In a toy gripper, a friction clutch passes torque to a sliding rack; this part links the two. z = 0 is the friction face of the clutch gear, in mm, upward.

A 3 mm steel shaft, knurled at its upper end, comes up through the gear and ends at z 15.4; your part must sit fast on it. A pressure plate lies from z 0 to 3. Its 5.4 mm square hole must drive your part, yet the plate must slide freely. A spring, 9 mm outside and 7.2 mm inside, stands on the plate. It must be held at 8.5 mm length, where it pushes with 20 N.

The rack has module 0.8, lies from z 15.8 to 18.3, and its reference line passes 4.28 mm from the axis. It moves 15 mm and needs up to 16 N, or 0.065 N m. Above it is a 4.2 mm bearing hole, from z 18.6 to 20.2. During assembly a lid with an 11.6 mm hole passes down over the part. Yearly: 100,000.

Four jobs sit in line on one acetal moulding. At the bottom, a square shank of 5.2 mm is driven by the plate, with 0.2 mm of room at its start so that the plate can slide. It also passes inside the spring. A flange at z 11.5 holds the spring at 8.5 mm; at 10.4 mm across, it still passes the lid's hole.

Above come the teeth. Ten of module 0.8 have a pitch radius of 4 mm, and a shift of 0.35 moves the rack's line out to 4.28 mm and strengthens the roots. At 16 N on 2.5 mm of width the root sees about 27 MPa. A 4 mm journal on top runs in the bearing hole.

The spring tries to push the part off its shaft. The upper 7.4 mm of the bore is therefore a press fit of 2.94 mm, and the lower part is wider and only guides. The shaft's end meets the bore's floor at z 15.4, which sets the spring's length without a gauge. The mould parts at the flange.

The model, in FreeCAD:

```python
"""Rack pinion. z = 0 is the clutch face: a square shank for the pressure plate (the dog), a flange for the spring, the teeth, and a journal."""

import FreeCAD as App
import Part
from FreeCAD import Vector
from math import acos, cos, degrees, pi, radians, sin, tan

LEAST_DRAFT = 0.6
GRIP = 0.06
GEAR_W = 2.5
AXLE_D = 3
RACK_MODULE, RACK_PINION_Z, RACK_SHIFT = 0.8, 10, 0.35
CLUTCH_FOOT, CLUTCH_LOW, CLUTCH_SHAFT_L, CLUTCH_PRESS = 26.4, 30.5, 22, 7.4
DOG_T = 3
DOG_SQUARE = 5.2
PINION_FLANGE = 10.4
PINION_JOURNAL = 4
CLUTCH_SPRING = dict(wire=0.9, outer=9, active_coils=4, free_length=16, fitted_length=8.5)
TONGUE_TOP = 51.3
BRACKET_TOP = 53.2


def slope(angle):
    return tan(radians(angle))


def polar(origin, length, angle):
    return origin[0] + length * cos(radians(angle)), origin[1] + length * sin(radians(angle))


def rounded_square(side, r, z):
    """The wire of a centred square with rounded corners, at height z."""
    c = side / 2 - r
    corners = []
    for k, centre in enumerate([(c, c), (-c, c), (-c, -c), (c, -c)]):
        corners.append([Vector(*polar(centre, r, 90 * k + turn), z) for turn in (0, 45, 90)])
    edges = []
    for corner, following in zip(corners, corners[1:] + corners[:1]):
        edges.append(Part.Arc(*corner).toShape())
        edges.append(Part.LineSegment(corner[2], following[0]).toShape())
    return Part.Wire(edges)


def cylinder(d, z0, z1):
    return Part.makeCylinder(d / 2, z1 - z0, Vector(0, 0, z0))


def cone(d0, d1, z0, z1):
    """A cone that is d0 across at z0 and d1 across at z1."""
    return Part.makeCone(d0 / 2, d1 / 2, z1 - z0, Vector(0, 0, z0))


def teeth(module, count, shift=0, addendum=1, thinning=0.06):
    """The face of an involute spur gear, 20 degrees, with a tooth on +x."""
    pitch, pressure = module * count / 2, radians(20)
    base, tip, root = pitch * cos(pressure), pitch + module * (addendum + shift), pitch - module * (1.25 - shift)

    def involute(a):
        return tan(a) - a

    def half(r):
        return degrees((pi / 2 + 2 * shift * tan(pressure)) / count - thinning / pitch / 2 + involute(pressure) - involute(acos(base / max(r, base))))

    def spot(r, side, k):
        return Vector(*polar((0, 0), r, 360 * k / count + side * half(r)), 0)

    start, edges = max(root, base), []
    middle = (start + tip) / 2
    for k in range(count):
        if root < base:
            edges.append(Part.LineSegment(spot(root, -1, k), spot(start, -1, k)).toShape())
        edges.append(Part.Arc(spot(start, -1, k), spot(middle, -1, k), spot(tip, -1, k)).toShape())
        edges.append(Part.LineSegment(spot(tip, -1, k), spot(tip, 1, k)).toShape())
        edges.append(Part.Arc(spot(tip, 1, k), spot(middle, 1, k), spot(start, 1, k)).toShape())
        if root < base:
            edges.append(Part.LineSegment(spot(start, 1, k), spot(root, 1, k)).toShape())
        edges.append(Part.LineSegment(spot(root, 1, k), spot(root, -1, (k + 1) % count)).toShape())
    return Part.Face(Part.Wire(edges))


def gear(sketch, z0, z1):
    return sketch.translated(Vector(0, 0, z0)).extrude(Vector(0, 0, z1 - z0))


CLUTCH_FACE = CLUTCH_LOW + GEAR_W
CLUTCH_BORE = CLUTCH_FOOT + CLUTCH_SHAFT_L - CLUTCH_FACE  # the shaft's end stops the press, and so sets the spring's length

flange, top, end = DOG_T + CLUTCH_SPRING["fitted_length"], TONGUE_TOP - CLUTCH_FACE, BRACKET_TOP - CLUTCH_FACE

# the shank widens towards the flange
widening = (flange - 0.5) * slope(LEAST_DRAFT)
shank = Part.makeLoft([
    rounded_square(DOG_SQUARE, 0.8, 0.5),
    rounded_square(DOG_SQUARE + 2 * widening, 0.8 + widening, flange),
], True, True)

pinion = shank.multiFuse([
    cylinder(PINION_FLANGE, flange, flange + 1.5),
    gear(teeth(RACK_MODULE, RACK_PINION_Z, RACK_SHIFT, addendum=0.85, thinning=0.08), flange + 1.5, top),
    cylinder(PINION_JOURNAL, top, end - 0.3),
    cone(PINION_JOURNAL, PINION_JOURNAL - 0.6, end - 0.3, end),
]).removeSplitter()

# a drafted bore with a lead-in, then the press fit
press = CLUTCH_BORE - CLUTCH_PRESS
bore = AXLE_D + 0.04
mouth = bore + 2 * (press - 0.5) * slope(LEAST_DRAFT)
pinion = pinion.cut(cone(mouth + 0.6, mouth, 0.5, 0.8))
pinion = pinion.cut(cone(mouth, bore, 0.8, press))
pinion = pinion.cut(cylinder(AXLE_D - GRIP, press, CLUTCH_BORE))

# the blind hole in the journal
floor = CLUTCH_BORE + 1.3
pinion = pinion.cut(cone(1.8, 1.8 + 2 * (end - floor) * slope(LEAST_DRAFT), floor, end))

result = pinion.removeSplitter()
Part.show(result)
```
